Two of these covers close on a picture card to make one square puzzle tile. All sixteen in a puzzle must interchange, at any quarter turn.

Datum: tile centre, on the joint plane.
- Neighbouring tiles sit at 55.4 mm centres on any side and fold flat onto either face.
- Card: 52.9 mm square, 0.2 mm thick, half in each cover. Its eight notches are centred 13.75 mm either side of each edge's middle, 1 mm deep, 6.7 mm wide at the floor and 8.7 mm at the mouth.
- Nylon lines, 0.3 mm, cross the outer face at 45°, in either direction, between those same edge points. There they turn round to the other cover, and so hold the two together. Three share a path, and one of them may carry a 12 x 0.9 x 0.6 mm sleeve. All stay below the face.

Each line pulls 5 N, and 12.4 N in a straight safety pull. Outward depth: 2.5 mm at most. The picture must show. We need 3.2 million a year, cheaply.

The picture must show and the number is large, so I mould it in clear polystyrene, in a two-plate mould parted at the joint plane. It is 55 mm square, 0.4 mm clear of its neighbour, and 2.1 mm thick.

Sleeve and lines need 0.9 + 0.3 + 0.3 = 1.5 mm side by side, so the grooves are about 2.2 mm wide. At 0.7 mm deep they keep the sleeve 0.1 mm under the face. Four long and four short grooves cover both directions.

At the edge points the web stands back 1 mm and ends in a 1.3 mm radius, so the line never turns over a sharp edge.

A recess 0.15 mm deep takes half the card and leaves 1.25 mm of wall under the grooves. The lines hold the covers shut, so I only need to stop them sliding. Each side has a key, 6 x 0.4 x 0.5 mm, and a matching socket with 0.05 mm of play. Turned over, key meets socket at every quarter turn.

The part in FreeCAD (millimetres):

```python
"""Tile half."""

import FreeCAD as App
import Part
from FreeCAD import Vector
from math import radians, sqrt, tan

SIDE = 55
HALF = 2.1
QUARTER = SIDE / 4                  # the notches lie this far from the middle of an edge
GROOVE_PITCH = QUARTER * sqrt(2)
GROOVE_W = 2.1
DRAFT = 1.5                         # laced edges meet flat, so the cords draw a joint straight
LAND_R = 0.9
EDGE_R = 0.4
ROOT_R = 0.25
CORNER_ARC = 45                     # the corner lands are bowed
WEB = 1.4                           # from the parting face to the groove floor
NOTCH_D = 1
NOSE_R = 1.3                        # the cord turns over this nose in every notch
RIM, RECESS_D = 0.9, 0.15           # round and over the card
KEY_L, KEY_W, KEY_H = 6, 0.4, 0.5   # a key and a socket in each side of the rim keep two halves in line
KEY_AT, KEY_PLAY, KEY_DRAFT = 6, 0.05, 5
CARD_NOTCH_W = 6.4
CARD_R = 0.5

ORIGIN = Vector(0, 0, 0)
Z_AXIS = Vector(0, 0, 1)


def card_outline(play):
    """Corners of the card, or of its recess: a square that steps in at the eight notches."""
    edge, w = SIDE / 2 - RIM - play, CARD_NOTCH_W / 2 + play
    side = [(edge, -edge)]
    for y in (-QUARTER, QUARTER):
        side += [(edge, y - w - NOTCH_D), (edge - NOTCH_D, y - w), (edge - NOTCH_D, y + w), (edge, y + w + NOTCH_D)]
    return [(c * x - s * y, s * x + c * y) for c, s in ((1, 0), (0, 1), (-1, 0), (0, -1)) for x, y in side]


def polygon(points, z=0):
    """Closed wire through the points, at height z."""
    corners = [Vector(x, y, z) for x, y in points]
    return Part.makePolygon(corners + corners[:1])


def key_block(side, play):
    """A key, or the space of a socket, standing on the parting face at the +X side."""
    x, y = SIDE / 2 - RIM + KEY_W / 2, side * KEY_AT
    height = KEY_H + play
    sections = []
    for z in (0, height):
        inset = z * tan(radians(KEY_DRAFT))
        dx, dy = KEY_W / 2 + play - inset, KEY_L / 2 + play - inset
        sections.append(polygon([(x - dx, y - dy), (x + dx, y - dy), (x + dx, y + dy), (x - dx, y + dy)], z))
    return Part.makeLoft(sections, True, True)


def make_land(core):
    """A drafted land with a rounded top edge; the core joins the centres of its corner radii."""
    bottom = core.makeOffset2D(LAND_R)
    top = core.makeOffset2D(LAND_R - HALF * tan(radians(DRAFT))).translated(Vector(0, 0, HALF))
    land = Part.makeLoft([bottom, top], True, True)
    return land.makeFillet(EDGE_R, [e for e in land.Edges if e.CenterOfMass.z > HALF - 0.01])


edge = SIDE / 2 - LAND_R

# square lands, in the middle and towards the corners
tip = (GROOVE_PITCH - GROOVE_W) / sqrt(2) - LAND_R * sqrt(2)
square = make_land(polygon([(tip, 0), (0, tip), (-tip, 0), (0, -tip)]))

# triangular land between the two notches of a side
apex = QUARTER + GROOVE_W / sqrt(2) + LAND_R * sqrt(2)
triangle = make_land(polygon([(apex, 0), (edge, apex - edge), (edge, edge - apex)]))

# corner land
centre = (1.5 * GROOVE_PITCH + GROOVE_W / 2 + CORNER_ARC) / sqrt(2)
arc_r = CORNER_ARC - LAND_R
end = centre - sqrt(arc_r**2 - (centre - edge)**2)
middle = centre - arc_r / sqrt(2)
p1, p2, p3 = Vector(edge, end, 0), Vector(edge, edge, 0), Vector(end, edge, 0)
corner = make_land(Part.Wire([
    Part.makeLine(p1, p2),
    Part.makeLine(p2, p3),
    Part.Arc(p3, Vector(middle, middle, 0), p1).toShape(),
]))

lands = [square]
for angle in range(0, 360, 90):
    for land in (square.translated(Vector(QUARTER, QUARTER, 0)), triangle, corner):
        lands.append(land.rotated(ORIGIN, Z_AXIS, angle))

# its rounded edge is the nose in the notches
web_side = SIDE - 2 * NOTCH_D
web = Part.makeBox(web_side, web_side, WEB, Vector(-web_side / 2, -web_side / 2, 0))
web = web.makeFillet(NOSE_R, [e for e in web.Edges if e.CenterOfMass.z > WEB - 0.01])
half = web.multiFuse(lands).removeSplitter()

roots = [e for e in half.Edges if abs(e.CenterOfMass.z - WEB) < 0.001 and e.Length > QUARTER / 2]
half = half.makeFillet(ROOT_R, roots)

recess = Part.Face(polygon(card_outline(0))).extrude(Vector(0, 0, RECESS_D))
recess = recess.makeFillet(CARD_R, [e for e in recess.Edges if e.BoundBox.ZLength > RECESS_D / 2])
half = half.cut(recess)

key = key_block(-1, 0).mirror(ORIGIN, Z_AXIS)
socket = key_block(1, KEY_PLAY)
for angle in range(0, 360, 90):
    half = half.fuse(key.rotated(ORIGIN, Z_AXIS, angle))
    half = half.cut(socket.rotated(ORIGIN, Z_AXIS, angle))

result = half.removeSplitter()
Part.show(result)
```
